A lead screw sets a roller gap in a kitchen machine. This piece holds the screw's bearings and its motor on the base and takes the thrust, about 1,300 N either way if the screw stalls.

Datum: the base's top, and the upright face toward the nut.

- Screw axis 46 mm above the base, square to the face
- Bearing housing enters from that face: spigot 34 mm, flange 48 mm, three M3 screws on a 41 mm circle
- Gearmotor, 60 mm square, on the other side on 45 mm pillars: four M4 screws on a 70 mm circle, at 45°
- Guide pin for the nut, M6 thread, 30 mm below the screw axis and parallel to it
- Held by four M5 screws from under the base
- A deck lies 82 mm above the base
- Dry, under the deck; 1,000 a year

Thrust 46 mm above the base tries to tip the piece, so it needs an upright and a foot at a stiff right angle. A length of aluminium angle has both already. It is sawn 70 mm long from 80 × 50 × 8 section, then bored, drilled and tapped.

The upright bends most where it meets the foot: 1,300 N × 38 mm over 70 × 8² / 6 = 747 mm³ gives 66 MPa. 6061-T6 yields at about 275 MPa.

The 34 mm seat is bored through the upright, with the M3 threads round it. The motor's four holes are 4.5 mm clearance. The 8 mm wall also gives the guide pin's M6 thread enough length.

The foot runs 50 mm back under the pillars and ends before the motor. Its four M5 threads stand 52 mm apart across and 25 mm apart lengthwise.

The model, in build123d:

```python
"""Motor bracket. An angle that takes the lead screw's bearings and thrust. Origin: on the base, under the middle of its front face."""

import math
from build123d import *

CUT = Mode.SUBTRACT


def polar(centre, radius, angle):
    return (centre[0] + radius * math.cos(math.radians(angle)), centre[1] + radius * math.sin(math.radians(angle)))


PLATE_T = 3
FOOT_H = 20
FLOOR_Z = FOOT_H + PLATE_T
HOUSING_D = 34
FLANGE_PCD = 41
MOTOR_PCD = 70
SCREW_Z = 69
ANGLE, ANGLE_T, ANGLE_SCREWS = (70, 50, 80), 8, [(x, y) for x in (-26, 26) for y in (17, 42)]
NUT_GUIDE = -30


def flange_holes(at, turn=0):
    return [polar(at, FLANGE_PCD / 2, turn + a) for a in (0, 120, 240)]


def motor_holes(at):
    return [polar(at, MOTOR_PCD / 2, a) for a in (45, 135, 225, 315)]


def outline(*corners):
    """A face through corners (u, v), or (u, v, radius) where the corner is rounded."""
    points, ends, edges = [Vector(c[0], c[1]) for c in corners], [], []
    for k, corner in enumerate(corners):
        p, radius = points[k], corner[2] if len(corner) > 2 else 0
        back, on = (points[k - 1] - p).normalized(), (points[(k + 1) % len(points)] - p).normalized()
        half = math.radians(back.get_angle(on)) / 2
        ends.append((p + back * (radius / math.tan(half)), p + on * (radius / math.tan(half))))
        if radius:
            edges.append(Edge.make_three_point_arc(ends[k][0], p + (back + on).normalized() * (radius / math.sin(half) - radius), ends[k][1]))
        edges.append(k)
    lines = {k: (ends[k][1], ends[(k + 1) % len(ends)][0]) for k in range(len(ends))}
    return Face(Wire([Edge.make_line(*lines[e]) if isinstance(e, int) else e for e in edges if not isinstance(e, int) or (lines[e][0] - lines[e][1]).length > 1e-6]))


def disc(at, d):
    return Face(Wire.make_circle(d / 2)).translate((*at, 0))


def at_x(face, x):
    return Plane.YZ.offset(x) * face


def at_y(face, y):
    return Plane.XZ.offset(-y) * face


def at_z(face, z):
    return Plane.XY.offset(z) * face


def several(faces):
    return faces if isinstance(faces, list) else [faces]


def extrude_x(faces, x0, x1, mode=Mode.ADD):
    """Extrudes sketches drawn in (y, z); extrude_y takes (x, z) and extrude_z (x, y)."""
    extrude([at_x(f, x0) for f in several(faces)], x1 - x0, dir=(1, 0, 0), mode=mode)


def extrude_y(faces, y0, y1, mode=Mode.ADD):
    extrude([at_y(f, y0) for f in several(faces)], y1 - y0, dir=(0, 1, 0), mode=mode)


def extrude_z(faces, z0, z1, mode=Mode.ADD):
    extrude([at_z(f, z0) for f in several(faces)], z1 - z0, dir=(0, 0, 1), mode=mode)


def discs(places, d):
    return [disc(p, d) for p in places]


(wide, deep, high), axis = ANGLE, (0, SCREW_Z - FLOOR_Z)
with BuildPart() as bracket:
    extrude_x(outline((0, 0), (deep, 0), (deep, ANGLE_T), (ANGLE_T, ANGLE_T), (ANGLE_T, high), (0, high)), -wide / 2, wide / 2)
    extrude_y([disc(axis, HOUSING_D), *discs(flange_holes(axis), 3), *discs(motor_holes(axis), 4.5), disc((0, axis[1] + NUT_GUIDE), 6)], 0, ANGLE_T, CUT)
    extrude_z(discs(ANGLE_SCREWS, 5), 0, ANGLE_T, CUT)

result = bracket.part
```
